When a robot joint's brake pin catches its toothed disc in motion, the disc has to slip instead of shocking the gear. Your part is the rubbing face, one on each side of the disc.

The disc is hard steel with a 28.15 mm bore. It sits on a steel hub of 28 mm with two flats 26.6 mm apart. Your part must turn with the hub and slide along it. A spring presses the stack with up to 480 N against a 35 mm flange, and each part has 1 mm of length. A nut behind the spring sets its force against a torque gauge, once the faces are run in.

The slip torque wanted is 2.2 N·m at the hub, running dry, since encoders sit close by. Slips are rare and short.

The brake pin comes in to 18.5 mm from the axis and is slightly thicker than the disc, so stay inside that. 240 a year.

Dry rubbing on hard steel calls for a metal that won't seize, so the washer is phosphor bronze, 1 mm thick.

The outside is 35 mm, as wide as the flange that backs it, and 1 mm clear of the pin. The bore is 28.15 mm with two flats 26.75 mm apart. That gives 0.15 mm of play on the hub, enough to slide as the faces wear, while the flats make it turn along.

Two faces at a mean radius of 15.8 mm give 2 × 0.15 × 480 × 0.0158 = 2.3 N·m, so a friction of 0.15 gives the torque wanted at the full spring force. Dry bronze on steel can reach 0.3, though, and the same force would then give 4.6 N·m and shock the gear. So the nut must be backed off after running in until the gauge reads 2.2 N·m; at 0.3 that leaves about 230 N. The pressure is 480 N / 340 mm² = 1.4 MPa.

A flat shape with a keyed bore is laser cut in one pass. Tumbling then takes off the burr, which would otherwise score the disc.

The part in OpenSCAD (millimetres):

```openscad
// Large friction washer. Keyed on the hub's two flats; one lies dry on each face of the toothed disc.

$fn = 96;

clutch = [28, 35];
SHAFT_FLAT = 0.7;
FRICTION_T = 1;
CLUTCH_PLAY = 0.15;

bore = clutch[0] + CLUTCH_PLAY;

module keyed() {
    intersection() {
        circle(d = bore);
        square([bore - 2 * SHAFT_FLAT, 2 * bore], center = true);
    }
}

module washer() {
    linear_extrude(FRICTION_T)
        difference() {
            circle(d = clutch[1]);
            keyed();
        }
}

washer();
```
